- Pivot between a robot's crank and its tie rod. Datum: the middle plane of the joint.
- The crank's fork has two prongs, each from 50 to 95 mm off the plane, bored 50 mm.
- The rod's eye sits between them on two tapered roller bearings of 40 mm bore, 5 to 24 mm off the plane on each side. They must be clamped against each other, through a spacer between their inner rings whose matched length sets the preload.
- Oil seals for a 50 mm diameter run 25 to 32 mm off the plane.
- On one side a separate cap, 40 mm inside and 50 mm outside, fills the prong, reaches in to the bearing and carries that side's seal. Three M8 screws on a 24 mm circle hold it to the pin.
- Rod force: up to 45 kN, reversing.
- 150 a year, greased for life.

At 45 kN each bearing passes on 22.5 kN. With the support taken at mid-prong, 58 mm further out, the 40 mm section carries 1.3 kN m and about 210 MPa. Plain steel would leave little for reversing load, so the pin is turned from quenched and tempered 42CrMo4.

The corner where the 40 mm seat meets the 50 mm shoulder has a smooth 1 mm radius, the most that the bearing's own corner clears. Bending there is 1.1 kN m and about 175 MPa before any notch effect; the radius about doubles that, and a sharp corner would do worse and could start a crack.

One end is 50 mm across with 0.06 mm of interference, so it sits tight in its prong. From 49 to 24 mm off the middle it is 49.95 mm, and serves as the seal's track and as the shoulder for the first bearing. From there the pin is 40 mm, for both bearings and the cap.

A track as tight as the seat would be scored as it is pressed through the prong's 45 mm of bore. At 49.95 mm it passes the bore freely and still suits the seal. A taper 1 mm long leads from the track up to the seat, which has its full size over the whole prong.

A head of 60 by 6 mm stops against the prong's outer face. The far end stops 86 mm from the middle, 2 mm short of the cap's floor, so the three M8 screws clamp the bearings and not the pin's end.

The part in CadQuery (millimetres):

```python
"""Crank pin."""

import cadquery as cq

DRIVE = 0.06
PRESS = 0.02
SLIP = 0.05
LEAD = 0.5
PITCH = {3: 0.5, 4: 0.7, 6: 1, 8: 1.25, 10: 1.5, 12: 1.75, 16: 2, 20: 2.5, 24: 3}
TAP_DRILL = {3: 2.5, 4: 3.3, 6: 5, 8: 6.8, 10: 8.5, 12: 10.2, 16: 14, 20: 17.5, 24: 21}
CRANK_FORK = 95
PIN_D = 40
PIN_SEAT = 50
PIN_SHOULDER = 24
TRACK_END = 49  # the seal's track slips through the prong's bore; a taper 1 mm long leads from it up to the seat
CORNER_R = 1  # at the foot of the shoulder; the bearing's own corner clears no more


def turned_pin(half):
    """A rod pin: its head lies on one prong, its shoulder on the bearings."""
    seat_r = (PIN_SEAT + DRIVE) / 2
    track_r = (PIN_SEAT - SLIP) / 2
    pin_r = (PIN_D + PRESS) / 2
    return (
        cq.Workplane("XZ")
        .moveTo(0, -half - 6)
        .lineTo(30 - 1, -half - 6)
        .lineTo(30, -half - 6 + 1)
        .lineTo(30, -half - LEAD)
        .lineTo(30 - LEAD, -half)
        .lineTo(seat_r, -half)
        .lineTo(seat_r, -TRACK_END - 1)
        .lineTo(track_r, -TRACK_END)
        .lineTo(track_r, -PIN_SHOULDER - 1)
        .lineTo(track_r - 1, -PIN_SHOULDER)
        .lineTo(pin_r + CORNER_R, -PIN_SHOULDER)
        .tangentArcPoint((pin_r, -PIN_SHOULDER + CORNER_R), relative=False)  # the inner edge of the shoulder's face
        .lineTo(pin_r, half - 9 - 1)
        .lineTo(pin_r - 1, half - 9)
        .lineTo(0, half - 9)
        .close()
        .revolve(360, (0, 0), (0, 1))
    )


def tapped(size, depth):
    """The solid that a tapped hole takes away, down from the origin."""
    drill_r = TAP_DRILL[size] / 2
    bottom = -depth - 3 * PITCH[size]
    return (
        cq.Workplane("XZ")
        .polyline([
            (0, bottom - 0.6 * drill_r), (drill_r, bottom), (drill_r, -depth),
            (size / 2, -depth), (size / 2, 1), (0, 1),
        ])
        .close()
        .revolve(360, (0, 0), (0, 1))
    )


cap_hole = tapped(8, 18).val()
cap = (
    cq.Workplane("XY", origin=(0, 0, CRANK_FORK - 9))
    .polarArray(24 / 2, 0, 360, 3)
    .eachpoint(lambda loc: cap_hole.moved(loc), True)
)

result = turned_pin(CRANK_FORK).cut(cap)
```
